M6 x 20 cap screws, heads 10 mm across and 6 high, queue in a rail's 6.4 mm slot. This slide carries them singly to a well, where air blows them away. Zero is the slot's middle, at its top and at the channel wall beside the rail.

- Channel: 16 mm wide, floor 24 below, cover 7.2 above, ending at a stop screw 47 right.
- Well: 11 mm across, 35 left, 5.5 behind the wall. The ledge leading there lies 0.4 below zero.
- A fixed stripper fills the channel's left end above zero. Its 35 degree ramp runs from 36 left at the wall to 16 left, 14 from the wall.
- Drive: 40 mm left and back, 40 times a minute, (201 - 28) mm² x 0.6 MPa = 104 N to the left, where the cylinder pulls and its 6 mm rod takes up 28 mm², and 201 mm² x 0.6 MPa = 121 N back. Its M6 stud enters 24 left, 8 from the wall, 12 down.
- Queue and well are shut off during the 6 bar blow.
- Unlubricated. 150 a year.

One block has to pick, push and seal. It is 15.92 mm wide, so 0.04 mm is left on each side, and that fit, with the 0.08 mm left under the cover, is the seal toward the queue. A rubber seal would have to cross the notch at every stroke. Under the stripper 0.2 mm stays open above the slide, and 0.2 x 15.92 = 3.2 mm² leaks to the channel's left end. That is a fifth of the (11² - 10²) x π / 4 = 16.5 mm² through which air passes the head in the well anyway, so the blow can bear it.

The notch is 6.4 mm wide, with a 0.6 mm lead-in where the shank enters. The slide's top lies 0.2 mm below the slot and 0.2 above the ledge, so the head only ever steps down.

To the right of the notch stands a wedge, 0.08 mm under the cover. Its tip drives the head along the stripper's ramp into the well, and its 35 degree face closes to 0.2 mm from that ramp. The wedge's straight side then closes the well, together with the stripper, and holds the queue. The slide reaches 47 mm right, so after 40 mm of travel it still covers the slot by 7, 2 more than half a head.

It runs dry 40 times a minute, so I mill it from 42CrMo4, nitride it and grind the four running faces.

The part in build123d (millimetres):

```python
"""Separator slide. Its notch takes one screw. The wedge parts it from the queue, drives its head along the stripper into the well, and shuts the well for the blow."""

from math import radians, sin, tan
from build123d import *

RIGHT = (1, 0, 0)
HERE = Location()
CUT = Mode.SUBTRACT
WORK_HEAD = 10
KEEL_T = 6
SHIM_T = 0.4
SLOT_DEPTH = 24
HALF_SLOT = (KEEL_T + SHIM_T) / 2
SHUTTLE = 40
SLIDE_W = 16
SLIDE_PLAY = 0.04
SLIDE_X = (-24, 47)
SLIDE_TOP = -0.2
BODY_Z = (-40, 7.2)
BORE_D = 11
WELL = (-35, BORE_D / 2)
PUSH_AT = (-SLIDE_W / 2, -SLOT_DEPTH / 2)
RAMP_ANGLE = 35
LEAD_IN = 0.6


def facing(at, way):
    """The place at a point whose z axis points along way."""
    return Plane(origin=at, z_dir=way).location


def block(x0, x1, y0, y1, z0, z1, mode=Mode.ADD):
    with Locations(((x0 + x1) / 2, (y0 + y1) / 2, (z0 + z1) / 2)):
        Box(abs(x1 - x0), abs(y1 - y0), abs(z1 - z0), mode=mode)


def barrel(d, z0, z1, *places, mode=Mode.ADD):
    """A cylinder from z0 to z1 on the z axis of each place."""
    with Locations(*[place * Pos(0, 0, (z0 + z1) / 2) for place in places or [HERE]]):
        Cylinder(d / 2, abs(z1 - z0), mode=mode)


def bore(d, z0, z1, *places):
    barrel(d, z0, z1, *places, mode=CUT)


def outline(points):
    """A sketch through (u, v) or (u, v, corner radius)."""
    with BuildSketch() as sketch:
        Polygon(*[p[:2] for p in points], align=None)
        for u, v, radius in (p for p in points if len(p) == 3):
            fillet(sketch.vertices().sort_by_distance((u, v, 0))[0], radius)
    return sketch.sketch


def prism(axis, points, start, end, mode=Mode.ADD, place=HERE):
    """An outline drawn out along X (points are y, z), Y (x, z) or Z (x, y)."""
    plane, sign = {"X": (Plane.YZ, 1), "Y": (Plane.XZ, -1), "Z": (Plane.XY, 1)}[axis]
    plane = Plane(place * plane.offset(sign * start).location)
    extrude(plane * outline(points), amount=sign * (end - start), dir=plane.z_dir, mode=mode)


def ramp_x(y, aside):
    """Where a line that runs beside the screw's way into the well crosses y; aside counts away from the stripper."""
    return WELL[0] + (WELL[1] - y) / tan(radians(RAMP_ANGLE)) + aside / sin(radians(RAMP_ANGLE))


RAMP = -BORE_D / 2 + 0.3
WEDGE_TIP = WORK_HEAD / 2 + 0.5
WEDGE = [(ramp_x(y, RAMP + 0.2) + SHUTTLE, y) for y in (SLIDE_PLAY - SLIDE_W, (ramp_x(0, RAMP + 0.2) + SHUTTLE - WEDGE_TIP) * tan(radians(RAMP_ANGLE)))]

front, rear, neck = SLIDE_PLAY - SLIDE_W, -SLIDE_PLAY, WORK_HEAD / 2
with BuildPart() as part:
    block(*SLIDE_X, front, rear, -SLOT_DEPTH, SLIDE_TOP)
    prism("Z", [(SLIDE_X[1], front), (SLIDE_X[1], rear), (WEDGE_TIP, rear), *WEDGE[::-1]], SLIDE_TOP, BODY_Z[1] - 2 * SLIDE_PLAY)
    bore(2 * HALF_SLOT, -SLOT_DEPTH, 0, Pos(0, -neck))
    mouth = [(HALF_SLOT, -neck), (HALF_SLOT, rear - LEAD_IN), (HALF_SLOT + LEAD_IN, rear)]
    prism("Z", mouth + [(-x, y) for x, y in mouth[::-1]], -SLOT_DEPTH, 0, CUT)
    bore(6, 0, 16, facing((SLIDE_X[0], *PUSH_AT), RIGHT))  # M6 for the floating joint

result = part.part
```
